When a long gripping beam moves up to a storage rack, the rack's posts can brush the hoses and leads below the beam. A guard is wanted over about half a metre of its length, strong enough for a 100 N bump. The beam's underside has an 8 mm slot along it, 20 mm behind the front face. At one point a bracket foot, 15 mm thick, lies under the slot, and its M8 screw can also hold the guard. Elsewhere the slot is free. Suction cups lead the beam by 182 mm from the slot, and the guard must stay behind them. Eight a year, for a dry hall.

A flat blade under the beam is stiff against a push from the front, so I use 3 mm S235 sheet, 540 mm long. It shares the bracket's screw, and a second 9 mm hole 340 mm away takes another M8 with a 15 mm spacer. That keeps the blade level.

Its front edge stands 48 mm ahead of the slot, past the beam's face but far behind the cups. At both ends that edge is bent down 17 mm, so a post meets a rounded bend and not a cut edge. A 100 N bump on the lip, 15 mm down, taken by only 30 mm of its length, gives 1500 / 45 = 33 N/mm². At a tip, 100 mm past a screw, it bends the 30 mm strip with at most 10 N·m, which gives 22 N/mm². S235 yields at 235 N/mm². The ends slant inwards to the rear, so a post beside the guard slides off as the beam draws back. In travel along the beam's length a post would catch on the lip's square end, so the beam must draw clear of the posts first. Between the ends the sheet narrows to 30 mm. A post there meets a cut edge, 22 mm ahead of the slot and 2 mm past the beam's face.

Laser cutting and one bend line suit eight a year. The edges are brushed by hand, then zinc plated.

The part in build123d (millimetres):

```python
"""Beam paddle. x points down from the blade's top face, y runs along the beam from the bracket's screw, z runs to the rear from the front edge; the beam's slot is at z = 48."""

from types import SimpleNamespace as Sizes
from build123d import *

CLEAR = {3: 3.4, 4: 4.5, 5: 5.5, 6: 6.6, 8: 9, 10: 11, 12: 12.5, 16: 17.5}  # clearance holes
BEND_R = {1.5: 2, 3: 4, 5: 6, 6: 8, 8: 10}  # inside radius by thickness


def grid(xs, ys):
    return [(x, y) for x in xs for y in ys]


def row(middle, pitch, count):
    return [middle + (k - (count - 1) / 2) * pitch for k in range(count)]


CELL = 40
RAIL_20 = Sizes(w=20, h=17.5, waist=14.6, screw=5, hole=6, head=9.5, sink=8.5, top=30, gap=4.6, wide=44, long=77.5, steel=50.5, bx=36, by=32, deep=6, pitch=60)
RAIL_15 = Sizes(w=15, h=15, waist=11, screw=4, hole=4.5, head=7.5, sink=5.3, top=28, gap=4.3, wide=34, long=61.4, steel=39.4, bx=26, by=26, deep=5, pitch=60)
PLATE_T = 12
COLUMN_X = -470
COLUMN_RIGHT = COLUMN_X + 1.5 * CELL
RAIL_GROOVE = Sizes(w=RAIL_20.w + 0.15, deep=1.5, at=-CELL / 2)
BLOCK_GROOVE = Sizes(widths=(RAIL_20.wide + 1, RAIL_20.wide + 0.15), deep=2)
LIFT_RAIL_X = COLUMN_RIGHT - RAIL_GROOVE.deep
SADDLE_X = LIFT_RAIL_X + RAIL_20.top - BLOCK_GROOVE.deep
BEAM_X = -220
BEAM_Z = 2605
BEAM_LEFT = BEAM_X - CELL
BEAM_RIGHT = BEAM_X + CELL
BEAM_UNDER = BEAM_Z - CELL
BRACKET = Sizes(back=BEAM_LEFT - SADDLE_X - PLATE_T - CELL, high=108, foot=30, heel=30, toe=15, r=12, reach=76, w=40, y=360, grip=40, relief=10, sink=14)  # a paddle lies under its thinner toe
STATION_X = BEAM_RIGHT + RAIL_15.top
LEG_W = 40
PADDLE = Sizes(t=3, w=56, strip=30, lip=17, root=10, point=30, near=125, far=85, z=BEAM_UNDER - BRACKET.toe, holes=grid([12], row(0, 24, 2)))
BEAM_PADDLE = Sizes(ends=(-440, 100), far=115, spacer=-340)  # from each beam bracket
X, Y, Z = Vector(1, 0, 0), Vector(0, 1, 0), Vector(0, 0, 1)
DOWN = (Align.CENTER, Align.CENTER, Align.MAX)
CUT = Mode.SUBTRACT


def frame(origin, x_dir=None, z_dir=Z):
    return Location(Plane(origin=origin, x_dir=x_dir, z_dir=z_dir))


def holes(points, d, depth, out=Z, sink=0):
    """Holes into the face that looks along out; sink: the diameter of a 90 degree countersink."""
    with Locations(*[frame(p, None, out) for p in points]):
        Cylinder(d / 2, depth, align=DOWN, mode=CUT)
        if sink:
            Cone(0, sink / 2, sink / 2, align=DOWN, mode=CUT)


def at_z(points, z):
    return [(x, y, z) for x, y in points]


def outline(points, mode=Mode.ADD):
    turning = sum(a[0] * b[1] - b[0] * a[1] for a, b in zip(points, points[1:] + points[:1]))
    Polygon(*(points if turning > 0 else points[::-1]), align=None, mode=mode)


def bent_section(width, left, right, t):
    """Sheet that lies on z = 0 from x = 0 to width, with a leg bent up at the left, and one at the right if that has a height."""
    r, past = BEND_R[t], 0 if right else 4 * BEND_R[t]
    top = max(left, right) + 4 * r
    with BuildSketch(Plane.XZ) as section:
        RectangleRounded(width + past, top, r + t, align=Align.MIN)
        with Locations((t, t)):
            RectangleRounded(width + past - 2 * t, top - 2 * t, r, align=Align.MIN, mode=CUT)
        outline([(-1, left), (width / 2, left), (width / 2 + 1, right or left), (width, right or left), (width, -1), (-1, -1)], Mode.INTERSECT)
    return section.sketch


def on_leg(points):
    return [(0, y, z) for y, z in points]


def leg_holes(s, points, d):
    holes(on_leg(points), d, s.t, -X)


def paddle(y0, y1, far=PADDLE.far, tab=False):
    """A strip with a pointed blade at each end, whose edge is bent down; tab: not used for this part."""
    s, waist = PADDLE, PADDLE.w - PADDLE.strip
    lips = [(y0, y0 + far), (y1 - s.near, y1)]
    start = [(y0 + s.point, s.w), (y0, s.root)]
    if tab and y0 < 0:
        lips[0] = (y0, LEG_W / 2)
    elif tab:
        start = [(-LEG_W / 2, s.w), (-LEG_W / 2, s.root), (LEG_W / 2, s.root), (LEG_W / 2, waist), (y0, waist), (y0, s.root)]
        lips.append((-LEG_W / 2, LEG_W / 2))
    with BuildSketch(Plane.YZ) as blade:
        outline(start + [(lips[0][1], s.root), (lips[0][1] + s.point, waist), (lips[1][0] - s.point, waist), (lips[1][0], s.root), (y1, s.root), (y1 - s.point, s.w)])
    extrude(blade.sketch, s.t, dir=X)
    for begin, end in lips:
        extrude(Pos(0, begin) * bent_section(s.lip, s.root, 0, s.t), end - begin, dir=Y)
    if tab:
        holes(at_z(s.holes, s.t), CLEAR[5], s.t)


BEAM_PADDLE_HOLES = grid((0, BEAM_PADDLE.spacer), [STATION_X - BEAM_X - CELL / 2])

with BuildPart() as sheet:
    paddle(*BEAM_PADDLE.ends, BEAM_PADDLE.far)
    leg_holes(PADDLE, BEAM_PADDLE_HOLES, CLEAR[8])

result = sheet.part
```
